A small humanoid's right forearm carries the elbow servo at its top and the hand at its end. Take the point where the elbow axis crosses the underside of the servo's ears, with x toward the robot's left, y back and z up. The output points to -x. The case lies from x = -10 to 19.5, y = -10 to 10 and z = -30.3 to 10.1, with ear screws 10 mm apart at z = 14.65 and -34.85. Its lead leaves the top end at x = 15.5, y = 0, and must pass the forearm as the servo goes in from -x. The elbow bends 100°, and whatever stands above the axis must turn within a radius of 29 mm. The hand's palm is a plate whose rear face is at y = 4 and whose top is at z = -106.3, and its edge toward the body is at x = 15; one screw enters it from behind at x = 7, z = -114. The hand holds 50 g at z = -150, and a jammed elbow pushes with 1.2 N m. Five are made a year.

Weight out here loads every joint of the arm, so the forearm is a slim hollow PETG print. It lies on its spine on the bed, and the layers run from elbow to wrist. Below z = -45 its back rises up to 7 mm off the bed, so the lower half and the wrist are printed on support.

The servo's case is left bare. The forearm holds it only by the ears, and a spine 3.75 mm thick passes behind it to join the upper pair of screws to the lower. The top corner of that spine turns at 22.5 mm, inside the 29 allowed.

Below the servo the body tapers. A pocket open at the back empties it down to z = -84; beyond that it is solid, since the section is already small. At the wrist a 3 mm tongue lies behind the palm and passes its screw. A 3 mm cheek stands beside the hand's edge.

The model, in build123d:

```python
"""Forearm right.

It is drawn as the left forearm, with every x of the opposite sign, and mirrored at the end.
"""

import functools
from collections import namedtuple
from build123d import *

X, Y, Z = Vector(1, 0, 0), Vector(0, 1, 0), Vector(0, 0, 1)
ADD, CUT = Mode.ADD, Mode.SUBTRACT
FOOTED = (Align.CENTER, Align.CENTER, Align.MIN)
PLAY = 0.25  # a side, where pieces run or slide
LEAD_IN = 0.4
Screw = namedtuple("Screw", "bought d length head high pilot finish countersunk", defaults=(False,))  # a countersunk screw's length holds its head
SCREWS = {
    "Ear screw": Screw("washer-head tapping screw 2.2 x 9.5, flange 6, thread-forming", 2.2, 9.5, 4.2, 2, 1.75, "zinc steel"),
    "Ear bolt": Screw("ISO7045 M2.5x30", 2.5, 30, 5, 2.1, None, "zinc steel"),
    **{name: Screw(f"ISO7380 M3x{n}", 3, n, 5.7, 1.65, None, "blackened steel")
       for name, n in (("Horn screw", 6), ("Fork horn screw", 8), ("Long horn screw", 10), ("Hub horn screw", 12), ("Hip horn screw", 16))},
    "Pad screw": Screw("ISO4762 M3x14", 3, 14, 5.5, 3, None, "blackened steel"),
    "Short screw": Screw("TAPPING 2.2x6.5", 2.2, 6.5, 4.2, 1.8, 1.75, "zinc steel"),
    "Cover screw": Screw("TAPPING 2.2x9.5", 2.2, 9.5, 4.2, 1.8, 1.75, "zinc steel"),
    "Wrist screw": Screw("TAPPING 2.2x16", 2.2, 16, 4.2, 1.8, 1.75, "zinc steel"),
    "Thigh screw": Screw("TAPPING 2.9x9.5", 2.9, 9.5, 5.5, 2.3, 2.3, "zinc steel"),
    "Retainer screw": Screw("countersunk tapping screw 2.2 x 6, thread-forming", 2.2, 6, 3.8, 0.8, 1.75, "zinc steel", True),
    "Deck screw": Screw("thread-forming countersunk screw DIN 7500 M, M3 x 8", 3, 8, 5.6, 1.3, 2.4, "blackened steel", True),
    "Latch screw": Screw("ISO7045 M2x6", 2, 6, 4, 1.6, None, "zinc steel"),
    "Neck screw": Screw("TAPPING 1.7x5", 1.7, 5, 3.2, 1.4, 1.35, "zinc steel"),
    "Catch screw": Screw("TAPPING 1.7x6", 1.7, 6, 3.2, 1.4, 1.35, "zinc steel"),
    "Nod arm screw": Screw("TAPPING 1.7x10", 1.7, 10, 3.2, 1.4, 1.35, "zinc steel"),
    "Long neck screw": Screw("TAPPING 1.7x12", 1.7, 12, 3.2, 1.4, 1.35, "zinc steel"),
    **{f"Cap screw {n}": Screw(f"thread-forming socket cap screw DIN 7500 E, M3 x {n}", 3, n, 5.5, 3, 2.4, "blackened steel") for n in (8, 10, 12, 16)},
}
Row = namedtuple("Row", "screw seats out grip sink play", defaults=(0, 0.35))
Servo = namedtuple("Servo", "length width short down up ears ear_t pitch across hole horn")
STANDARD = Servo(40.4, 20, 10.1, 26.7, 10, 54.5, 2.5, 49.5, 10, 4.4, 17)  # standard-size hobby servo, on its bare ears; the pocket locates its case
LOW = STANDARD._replace(down=19.5)  # low-profile hobby servo
TINY = Servo(20, 8.4, 4.3, 11.5, 6, 27.5, 1.2, 24, 0, 1.9, 11.5)  # sub-micro servo
SEAT = STANDARD.width / 2 + PLAY
LEAD_WAY = 5
LEAD_ROOM = 5.5
PLUG_WAY = 9
EAR_LAND = 9  # the depth of a pocket that guides the case and takes the ear screws
ELBOW_SERVO = Plane((0, 0, 0), x_dir=Z, z_dir=X)
FOREARM_FACE = [(0, -30.6), (0, -46), (1.5, -50), (0.5, -98), (1.5, -102), (1.5, -106), (-18, -106), (-18, -103), (-15, -100), (-12, -88), (-15.5, -61), (-15.5, -30.6)]
FOREARM_SIDE = [(-10, -30.6), (-10, -53), (-4.5, -65), (-4.5, -99), (-7.5, -102), (-7.5, -106), (7, -106), (7, -80), (14, -45), (14, -30.6)]
FOREARM_SPINE = ((-10, 0), (SEAT, 14), (-31, 17.6))
FOREARM_POCKET = ((-11.5, -2.5), [(-7, -42), (-7, -52), (-1.5, -64), (-1.5, -84), (14, -84), (14, -42)])  # open behind
WRIST_CHEEK = ((-18.25, -15.25), (-6, 7), (-118.5, -106))
PALM_Y = (0.5, 4)
PALM_SCREW = Row("Cover screw", [(-7, 7, -114)], Y, 3)


def block(x, y, z, mode=ADD):
    """A box between the given pairs of x, y and z."""
    with Locations((min(x), min(y), min(z))):
        Box(*(abs(a - b) for a, b in (x, y, z)), align=Align.MIN, mode=mode)


def prism(axis, outline, span, mode=ADD, rounds=()):
    """An outline, with round ends (u, v, r), drawn along an axis through span."""
    plane, way = {"x": (Plane.YZ, X), "y": (Plane.XZ, Y), "z": (Plane.XY, Z)}[axis]
    with BuildSketch(Plane(way * min(span), plane.x_dir, plane.z_dir)) as section:
        turn = sum(a[0] * b[1] - a[1] * b[0] for a, b in zip(outline, outline[1:] + outline[:1]))
        Polygon(*(outline if turn > 0 else outline[::-1]), align=None)
        for u, v, r in rounds:
            with Locations((u, v)):
                Circle(r)
    extrude(section.sketch, amount=abs(span[1] - span[0]), dir=way, mode=mode)


def pin(start, way, d, length, mode=ADD, lead=0.0):
    """A cylinder from start; lead chamfers its far end."""
    with Locations(Plane(start, z_dir=way)):
        Cylinder(d / 2, length - lead, align=FOOTED, mode=mode)
        if lead:
            with Locations((0, 0, length - lead)):
                Cone(d / 2, d / 2 - lead, lead, align=FOOTED, mode=mode)


def bore(start, way, d, depth, lead=0.0):
    """A round hole from start; lead chamfers its mouth."""
    pin(start, way, d, depth, CUT)
    if lead:
        with Locations(Plane(start, z_dir=way)):
            Cone(d / 2 + lead, d / 2, lead, align=FOOTED, mode=CUT)


def holes(*rows):
    """Clearance holes and counterbores for rows of screws."""
    for row in rows:
        screw = SCREWS[row.screw]
        for seat in row.seats:
            bore(seat, -row.out, screw.d + row.play, row.grip, (screw.head - screw.d - row.play) / 2 * screw.countersunk)
            if row.sink:
                bore(seat, row.out, screw.head + 0.6, row.sink)


def pilots(*rows):
    """The holes in which rows of screws cut their threads."""
    for row in rows:
        screw = SCREWS[row.screw]
        for seat in row.seats:
            bore(Vector(seat) - row.out * row.grip, -row.out, screw.pilot, screw.length - row.grip + 0.8)


def moved(row, place):
    """A row of screws as seen from outside the plane in which it is given."""
    return row._replace(seats=[place.from_local_coords(p) for p in row.seats], out=place.from_local_coords(row.out) - place.origin)


def ear_holes(servo, ends=(1, -1)):
    middle = servo.short - servo.length / 2
    return [(middle + end * servo.pitch / 2, y) for end in ends for y in sorted({-servo.across / 2, servo.across / 2})]


def ear_screws(place, servo=STANDARD, ends=(1, -1)):
    return moved(Row("Neck screw" if servo is TINY else "Ear screw", [(x, y, servo.ear_t) for x, y in ear_holes(servo, ends)], Z, servo.ear_t), place)


def servo_seat(place, servo=STANDARD, ends=(1, -1), window=0.0, headroom=0.0, hollow=0.0, play=PLAY, under=0.3):
    """A pocket for a servo's case with a lead-in, the pilots of its ear screws, a groove and a window for its lead, and room for its ears.

    Under the land the pocket is longer by hollow at each end
    """
    middle, size = servo.short - servo.length / 2, (servo.length + 2 * play + 0.1, servo.width + 2 * play)
    floor = -servo.down - under
    with BuildSketch(place) as pocket:
        with Locations((middle, 0)):
            Rectangle(*size)
    extrude(pocket.sketch, amount=floor, mode=CUT)
    with BuildSketch(place) as mouth:
        with Locations((middle, 0)):
            Rectangle(size[0] + 2 * LEAD_IN, size[1] - 0.1)
    extrude(mouth.sketch, amount=-LEAD_IN, taper=45, mode=CUT)
    with Locations(place):
        if servo is not TINY:
            block((servo.short, servo.short + LEAD_ROOM), (-LEAD_WAY / 2, LEAD_WAY / 2), (floor, 0), CUT)
        if window:
            block((servo.short, servo.short + window), (-LEAD_WAY / 2, LEAD_WAY / 2), (floor, PLUG_WAY - servo.down), CUT)
        if hollow:
            block((middle - servo.length / 2 - hollow, servo.short + hollow), (-size[1] / 2, size[1] / 2), (floor, -EAR_LAND), CUT)
        if headroom:
            block((middle - servo.ears / 2 - 0.6, middle + servo.ears / 2 + 0.6), (-size[1] / 2, size[1] / 2), (0, headroom), CUT)
    pilots(ear_screws(place, servo, ends))


@functools.cache
def make_forearm_left():
    """Hangs on the elbow servo's ears, with a spine behind its case; it ends in the wrist's cheek and tongue."""
    span, _, (_, top) = FOREARM_SPINE
    with BuildPart() as forearm:
        prism("y", FOREARM_FACE, (-15, 15))
        prism("x", FOREARM_SIDE, (-20, 5), Mode.INTERSECT)
        prism("x", FOREARM_POCKET[1], FOREARM_POCKET[0], CUT)
        block(*FOREARM_SPINE)
        block(span, (-9, FOREARM_SPINE[1][1]), (LOW.short + 0.3, top))
        block(*WRIST_CHEEK)
        block((WRIST_CHEEK[0][0], -1), (PALM_Y[1], WRIST_CHEEK[1][1]), WRIST_CHEEK[2])
        servo_seat(ELBOW_SERVO, LOW)
        holes(PALM_SCREW)
    return forearm.part


make = make_forearm_left
about = Plane.YZ

with BuildPart() as twin:
    add(make())
    mirror(about=about, mode=Mode.REPLACE)

result = twin.part
```
